- A mower's steel hood weighs about 10 kg and is held by side screws. This part carries it and keeps it in place while the screws are out, so that one person can fit it.
- It sits on the inner face of a vertical side plate, under the edge of the hood's 4 mm rib, which lies against the same plate.
- The rib's edge has a tapered notch: 12 mm wide at the mouth, 7.2 at the bottom, 6.6 deep.
- The M8 hood screws pass through 9 mm holes. Once tightened, they alone must set the hood's height.
- Room at the tightest place: 12 mm ahead of the notch's centreline and 15 mm behind it.
- Load: a quarter of the hood, 25 N, plus rough handling.
- 2,000 a year, outdoors.

This is a small laser-cut block of 8 mm S235, welded to the side plate. It stands 4 mm further in than the 4 mm rib, so the rib bears over its full thickness.

A nose enters the notch and stops the hood sliding. It tapers from 11 mm to 6 mm and is 6.3 mm high, which leaves about 0.6 mm all round and lets it find its own way in. Shoulders on both sides carry the weight. The body is 18 mm wide, so about 3 mm of rib bears on each shoulder.

The shoulders lie 0.3 mm below the rib when the screws are central in their holes. With the screws out the hood drops by that much. The 9 mm holes give an M8 screw 0.5 mm each way, so it still enters. Tightening doesn't lift the hood again, though: left alone, it stays on the shoulders, and they set its height. So the hood must be held up, as far as the screws' play allows, while they are tightened. The shoulders are then 0.8 mm clear, and the screws alone set the height.

The part in CadQuery (millimetres):

```python
"""Hood rest. The hood's rib sits on its shoulders, and is held by its nose, while the screws are out"""

import cadquery as cq

THICK = 8
REST_BASE = (18, 10)
REST_NOSE = (11, 6, 6)
REST_GAP = 0.3

root, tip, high = REST_NOSE
half, low = REST_BASE[0] / 2, -REST_BASE[1]

result = (
    cq.Workplane("XY")
    .polyline([
        (-half, -REST_GAP), (-half, low), (half, low), (half, -REST_GAP),
        (root / 2, -REST_GAP), (tip / 2, high), (-tip / 2, high), (-root / 2, -REST_GAP),
    ])
    .close()
    .extrude(THICK / 2, both=True)
    .edges("|Z and (<Y or >Y)")
    .fillet(2)
)
```
